Two of these carry a conveyor's drive roller, one at the end of each side rail; 120 are needed a year.

- The rail is a tube 50 high x 30 mm wide, 47 x 27 mm inside. M6 screws come through its 1.5 mm belt-side wall at mid-height, 15 and 37 mm from the end, and reach up to 13 mm past the wall.
- The roller's axis lies at the rail's mid-height, 30 mm past its end.
- Bearing: sealed 6004, 20 x 42 x 12 mm. Its inner ring turns with the shaft.
- The near block holds its bearing endwise, 5 mm inside the belt-side face. In the far block the bearing floats 2 mm either way about a place 3 mm inside that face. One part must serve both.
- The near shaft passes out to a pulley. Its bearing is pressed on by the inner ring while already in the block.
- Allow 800 N along the rail and 500 N downward.
- Stay within the rail's 30 mm width and 35 mm past the axis.

A block that plugs into the rail needs no bracket and sets the roller's height by itself. I mill it from 6061 bar: a 60 x 60 x 30 mm body with a 50 mm long tongue, 46.6 x 26.5 mm. The tongue lies against the belt-side wall, where two M6 threads pull it tight.

500 N at 30 mm is 15 N m. On the tongue's 9590 mm³ that is under 2 MPa.

The outer ring stands still, so it gets a sliding seat of 42.01 mm. The seat is 17 mm deep for a 12 mm bearing, which gives the far bearing its float. In the near block a circlip groove holds the bearing against the shoulder; the far block leaves the groove empty.

Behind the seat a 36 mm bore leaves a 3 mm shoulder. It lets the shaft out, and lets a press sleeve reach the inner ring.

The model, in FreeCAD:

```python
"""Bearing block. The origin is on the roller's axis, in the outer face; z points to the belt side and the tongue to -x."""

import FreeCAD as App
import Part
from FreeCAD import Vector

PITCH = {3: 0.5, 4: 0.7, 5: 0.8, 6: 1, 8: 1.25, 10: 1.5, 16: 2}
TAP_DRILL = {3: 2.5, 4: 3.3, 5: 4.2, 6: 5, 8: 6.8, 16: 14}
LEAD_IN = 0.5
TUBE_H = 30
TUBE_WALL = 1.5
TUBE_R = 2
ROLLER_BEARING = (20, 42, 12)  # 6004
BLOCK, BLOCK_BORE = 60, 36
BLOCK_SEAT_DEEP = 17
BORE_CLIP = (36.5, 44.5, 1.75)
CLIP_PLAY = 0.1
TONGUE_L, TONGUE_W, TONGUE_T, TONGUE_NOSE = 50, 46.6, 26.5, 1  # plugs into the rail
TONGUE_HOLES, TONGUE_THREAD = (15, 37), 15
RING_PLAY = 0.01
BLOCK_SEAT = ROLLER_BEARING[1] + RING_PLAY


def drill(part, places, d, depth):
    """Holes into the faces at the places."""
    return part.cut([Part.makeCylinder(d / 2, depth, Vector(x, y, z - depth)) for x, y, z in places])


def tap(part, places, m, depth):
    """Blind threads, drilled three pitches deeper."""
    part = drill(part, places, m, depth)
    return drill(part, places, TAP_DRILL[m], depth + 3 * PITCH[m])


def tongue(block, root, way):
    """The end of a block that plugs into the rail and lies against its inner wall."""
    top = TUBE_H - TUBE_WALL
    end = root + way * TONGUE_L
    plug = Part.makeBox(TONGUE_L, TONGUE_W, TONGUE_T, Vector(min(root, end), -TONGUE_W / 2, top - TONGUE_T))
    long_edges = [e for e in plug.Edges if abs(e.CenterOfMass.x - (root + end) / 2) < 0.01]
    plug = plug.makeFillet(TUBE_R, long_edges)
    plug = plug.makeChamfer(TONGUE_NOSE, [e for e in plug.Edges if abs(e.CenterOfMass.x - end) < 0.01])
    block = block.fuse(plug).removeSplitter()
    return tap(block, [(root + way * h, 0, top) for h in TONGUE_HOLES], 6, TONGUE_THREAD)


block = Part.makeBox(BLOCK, BLOCK, TUBE_H, Vector(-BLOCK / 2, -BLOCK / 2, 0))
corners = [
    e for e in block.Edges
    if abs(e.CenterOfMass.x - BLOCK / 2) < 0.01 and abs(e.CenterOfMass.z - TUBE_H / 2) < 0.01
    and abs(e.CenterOfMass.y) > BLOCK / 2 - 0.01
]
block = block.makeFillet(TUBE_R, corners)
block = tongue(block, -BLOCK / 2, -1)
block = drill(block, [(0, 0, TUBE_H)], BLOCK_BORE, TUBE_H)
block = drill(block, [(0, 0, TUBE_H)], BLOCK_SEAT, BLOCK_SEAT_DEEP)
block = block.cut(Part.makeCone(BLOCK_SEAT / 2, BLOCK_SEAT / 2 + LEAD_IN, LEAD_IN, Vector(0, 0, TUBE_H - LEAD_IN)))
clip_z = TUBE_H - BLOCK_SEAT_DEEP + ROLLER_BEARING[2]
block = block.cut(Part.makeCylinder(BORE_CLIP[1] / 2, BORE_CLIP[2] + CLIP_PLAY, Vector(0, 0, clip_z)))

result = block
Part.show(result)
```
